A robot's claw slides on a 25 mm stem and hangs from a stop at the stem's lower end, which is the part to design. The claw's bronze bush, bored to 25 mm with two opposite keyways 8 mm wide that reach 31.6 mm across, rests on it with about 250 N: claw, stone and spring preload. The stem's end has an M8 thread, whose screw has a head 8 mm high. When the claw strikes something it rises, and the stop moves down a 32 mm bore toward a bar 52 mm below the stem's end; at least 35 mm of that travel must remain. One goes into each of 500 claws a year.

A plain ring under the screw's head is all that the stop needs. Its diameter has to exceed the bush's 25 mm bore and still pass down the 32 mm one. At 30 mm it keeps 1 mm of room all round and laps the bush by 2.5 mm. The two keyways take away part of that land, but the pressure is still only about 2 MPa, which bronze bears even with the bumps of each return.

Thickness costs travel: 52 − 8 − 4 = 40 mm remain with a 4 mm ring, above the 35 asked for. It is thick enough not to dish between screw head and bush.

C45 bar is turned, bored to 9 mm for the M8 screw, lightly chamfered and parted off. Blackening protects it without building up thickness.

The part in CadQuery (millimetres):

```python
"""Stem washer."""

import cadquery as cq


def sleeve(outside, bore, length, edge=0.3):
    """A plain sleeve from z = 0 upward; its corners, outside and inside, are chamfered by `edge`."""
    return (
        cq.Workplane("XY")
        .circle(outside / 2)
        .circle(bore / 2)
        .extrude(length)
        .edges("%CIRCLE")
        .chamfer(edge)
    )


result = sleeve(30, 9, 4)
```
